A bearing race pressed on an oval cam must not creep off toward the motor, and the floating hub in the cam needs a face to pull against. One part does both, 3,000 a year. z = 0 is the cam's front face, flush with the race.

The race's bore lies at radius 33.3 on the long axis and 31.7 on the short one. Its outside lies at 34.55 and 32.95. The balls' outer race, which turns at another speed, starts at radius 37.9.

Three M2.5 pan-head screws on a 45 mm circle, the first at 270°, enter the cam. A 26 mm hub passes through, up to 0.3 mm off centre. A 0.3 mm washer, 29.7 outside, bears on the front, and a circlip's back face stands at z = 2; leave it at least 0.1 mm of play. Allow 400 N of thrust. The input turns at 2,000 rpm.

A flat disc is enough, so it is laser cut from 1.5 mm DC01 sheet and tumbled.

At 67.5 mm across, it overlaps the race by 0.45 mm on the long axis and covers it fully on the short one. It also stays well inside the outer race. A round disc therefore does the work, and its angle is set only by the screws.

With the 0.3 mm washer, the stack is 1.8 mm under a circlip at 2.0, which leaves 0.2 mm of play.

The 27 mm bore clears the hub by 0.5 mm, more than the 0.3 it floats, and still leaves the washer a ring to bear on. Three 2.9 mm holes take the screws. Even if the screws took all 400 N, each would carry 133 N, about 40 MPa in an M2.5 thread.

The part in FreeCAD (millimetres):

```python
"""Front plate."""

import math
import FreeCAD as App
import Part
from FreeCAD import Vector

PLATE_D = 67.5
PLATE_T, PLATE_BORE = 1.5, 27
PLATE_PCD, PLATE_SCREWS, PLATE_ANGLE = 45, 3, 270
PLATE_HOLE = 2.9


def polar(radius, angle):
    return radius * math.cos(math.radians(angle)), radius * math.sin(math.radians(angle))


def circle_of(pcd, count, start=0):
    return [polar(pcd / 2, start + 360 * k / count) for k in range(count)]


PLATE_AT = circle_of(PLATE_PCD, PLATE_SCREWS, PLATE_ANGLE)

plate = Part.makeCylinder(PLATE_D / 2, PLATE_T)
plate = plate.cut(Part.makeCylinder(PLATE_BORE / 2, PLATE_T + 2, Vector(0, 0, -1)))
for x, y in PLATE_AT:
    plate = plate.cut(Part.makeCylinder(PLATE_HOLE / 2, PLATE_T + 2, Vector(x, y, -1)))

result = plate
Part.show(result)
```
